Dusty air rises from a robot's floor nozzle into a removable bin, and this part seals the joint. Both faces are flat and 2.1 mm apart when the bin is in; each has an opening of 10 by 42 mm with 2 mm corners, and the nozzle's face is 16 mm wide and 78 long, centred on the opening. In the bin's face a blind hollow of 9 by 42 mm lies alongside the opening, ahead of it, and leaves a land 1.6 mm wide between the two. The fan draws at most about 600 Pa. The bin drops in from straight above and is held down by a magnetic lid with about 20 N, which must keep a wide reserve, so the seal may push back with no more than 3 N, through years of weekly emptying; 100,000 a year.

The seal may use only a small share of the lid's hold, so it must be soft before anything else. Fine-celled polyurethane foam, 3 mm thick, is squeezed to 2.1 mm in place. At that squeeze it presses with about 4 kPa, well above the 600 Pa it holds back.

The ring is 3 mm wide all round, which uses the full 16 mm of the nozzle's face. Its area is about 330 mm², but some 60 of them lie under the hollow in the bin's face and press on nothing, so it lifts the bin with 0.004 × 270 = 1.1 N. Along that side it seals on the 1.6 mm land alone, where the foam's 4 kPa still stand against 600 Pa. A rubber ring of the same size would push far harder for the same 0.9 mm of squeeze.

The opening matches the throat at 10 by 42 mm, so there is no ledge for fluff. Foam with an adhesive back is die cut from sheet and stuck to the nozzle. There it stays put when the bin is lifted, and the bin can be washed without it.

The model, in CadQuery:

```python
"""Inlet gasket, at its free thickness.

x points forward in the robot, and the opening's centre lies at x = 13, y = 0; z = 0 is the face that sticks to the nozzle.
"""

import cadquery as cq

SLOT_X = 13
THROAT_L = 42
THROAT_W = 10
SEAL_W = 3
FOAM = 3


def throat(by=0):
    return (
        cq.Workplane("XY", origin=(SLOT_X, 0, 0))
        .rect(THROAT_W + 2 * by, THROAT_L + 2 * by)
        .extrude(FOAM)
        .edges("|Z")
        .fillet(2 + by)
    )


outer = throat(SEAL_W)
inner = throat()

result = outer.cut(inner)
```
